Three M8 bolts hold a 50 kg hopper to an upright of square steel tube, 38.1 mm outside with a 3.2 mm wall. They pass right through the tube, and tightening them would pull its walls in. Each bolt needs a clamping force of 8 kN; the hopper's own pull on the top one is only about 0.5 kN. Design what supports the walls. It stays in the tube for good, and the holes in the walls can be drilled to suit it. The hopper comes off now and then for cleaning, so the bolts must slide through freely. At three in each machine, that makes 36 a year.

A piece of round tube over each bolt carries the clamping force from face to face. It is 38.1 mm long, the full width of the upright, so it ends flush on both sides. The bolt then clamps the sleeve itself, and the walls aren't drawn in.

The tube is 12.7 × 1.6 mm in S235. Its 9.5 mm bore leaves an M8 bolt 1.5 mm of play. The section is 55.8 mm², so 8 kN gives 143 MPa. That sets a limit: an 8.8 bolt tightened to its full 17 kN or so would bring about 300 MPa, more than this steel bears, so the torque has to be kept down.

It is sawn square from stock tube, and welded into the upright at its ends, which also keeps water out.

The model, in CadQuery:

```python
"""Crush sleeve. Takes the clamping force of a hopper bolt through the upright."""

import cadquery as cq

ARM = 38.1
CRUSH_D = 12.7
CRUSH_WALL = 1.6

bore = CRUSH_D - 2 * CRUSH_WALL

result = cq.Workplane("XY").circle(CRUSH_D / 2).circle(bore / 2).extrude(ARM)
```
